This is the floor of a scrubber robot's front frame, and it carries the rubber contact edge. Datum: x rearward from the front reference, y from the centreline, z from the ground.
- Frame uprights stand on its top face at z = 57: 40 mm square tubes at (32, ±160), and 6 mm plates at y = ±253 from x = 96 to 202.
- The contact edge has a 5 mm groove and runs round the front and both sides.
- The cover above has its front at x = 8 out to y = ±208, then slants to ±281 at x = 88. The part stays inside it.
- A 200 mm wheel, fitted from below, steers about (120, 0) and sweeps a radius of 94 here.
- Castors at (62, ±205) sweep 53 mm circles.
- The edge's cable passes at (32, 105). Screws above (150, ±178) need a driver from below.
- Bumps: 256 kg at 0.1 m/s. Wet floors.
- 500 a year.

The plate must close the frame from below, hold the contact edge and let three wheels through. Mild steel, 5 mm thick, fits the edge's groove and welds to the uprights. Laser cutting gives the outline and all openings in one pass.

The outline lies about 2 mm inside the cover, with corner radii of 28 and 33 mm that the rubber can follow. It ends at x = 206, just behind the side plates.

The wheel's opening has a radius of 103 mm and is open to the rear, which leaves 9 mm round the steering tyre. The wheel goes in from below a little further back, where there is more room. Ahead of it only 7 mm of steel remain. That strip is the weak spot, but a bump at creep speed is only 1.3 J, and the rubber takes most of it. The castor wells are 56 mm, 1.5 mm clear all round. Two 16 mm holes pass the driver, one of 16.5 mm passes the cable, and four of 6.6 mm drain the plate.

CAD program (CadQuery, mm):

```python
"""Bumper plate. x and y are the brief's; z = 0 is the plate's underside, 52 above the ground."""

import cadquery as cq

SIDES = (-1, 1)
CLEAR = {3: 3.4, 4: 4.5, 5: 5.5, 6: 6.6, 8: 9, 10: 11}  # ISO 273 clearance holes


def both_sides(half):
    """The corners of a plan that is the same left and right."""
    return [(x, -y) for x, y, _ in half] + [(x, y) for x, y, _ in half[::-1]]


STEM_HOLE = 16  # sonar heads, lamps and side eyes sit in rubber collars
PLATE = 5
DRIVER_HOLE = 16
BUMPER_PLAN = [(10, 207, 28), (89, 279, 33), (206, 283, 8)]
BUMPER_DRAINS = [(x, side * y) for x, y in ((100, 135), (180, 228)) for side in SIDES]
TIP_WELL = 56
TIP_CASTORS = [(62, side * 205) for side in SIDES]
EDGE_LEAD = (32, 105)
STEER_X = 120
SADDLE_HOLE = 12
SADDLE_SCREWS = [(150, side * (190 - SADDLE_HOLE)) for side in SIDES]

plate = cq.Workplane("XY").polyline(both_sides(BUMPER_PLAN)).close().extrude(PLATE)
for x, y, radius in BUMPER_PLAN:
    corners = cq.selectors.BoxSelector((x - 1, -y - 1, 1), (x + 1, y + 1, PLATE - 1))
    plate = plate.edges(corners).fillet(radius)

steer_gap = (
    cq.Workplane("XY")
    .box(400 - (STEER_X - 103), 208, PLATE, centered=(False, True, False))
    .edges("|Z")
    .fillet(103)
    .translate((STEER_X - 103, 0, 0))
)

holes = (
    cq.Workplane("XY")
    .pushPoints(TIP_CASTORS).circle(TIP_WELL / 2)
    .pushPoints([EDGE_LEAD]).circle((STEM_HOLE + 0.5) / 2)
    .pushPoints(SADDLE_SCREWS).circle(DRIVER_HOLE / 2)
    .pushPoints(BUMPER_DRAINS).circle(CLEAR[6] / 2)
    .extrude(PLATE)
)

result = plate.cut(steer_gap).cut(holes)
```
